When the hood of a floor scrubber shuts, the suction fan's wet exhaust has to pass from the hood's floor into a fixed pipe without blowing over the electrics. The hood's floor is flat aluminium sheet with a 34 mm hole; the pipe below it is 48 mm outside and 42 inside, and its square end stops 7 mm short of the sheet. The hood comes down on a hinge and may settle up to 4 mm off centre, and 300 seals a year are wanted.

A soft ring that the hood presses onto the pipe needs no catch and no exact alignment. I cut it with a die from 10 mm closed-cell EPDM foam, which doesn't soak up the wet air, and glue it under the hood's floor, where it lifts away with the hood and can be seen.

The 7 mm gap squeezes the 10 mm foam by 30%. That takes up uneven seating without holding the hood open.

The bore is 34 mm, the same as the hole above, so no edge stands in the air. The outside is 64 mm. With the hood 4 mm off centre, the pipe's end reaches from 17 to 28 mm off the ring's axis, and the foam covers 17 to 32, so the whole wall of the pipe still lands on it.

The model, in CadQuery:

```python
"""Exhaust seal."""

import cadquery as cq

SPIGOT_D = 40  # outside of the tube that stands on the hood's floor over the hole; its wall is as thick as the pipe's
PIPE_D = 48
PIPE_WALL = 3
PIPE_SEAL_T = 10

bore = SPIGOT_D - 2 * PIPE_WALL
outside = PIPE_D + 16
length = PIPE_SEAL_T

result = cq.Workplane("XY").circle(outside / 2).circle(bore / 2).extrude(length)
```
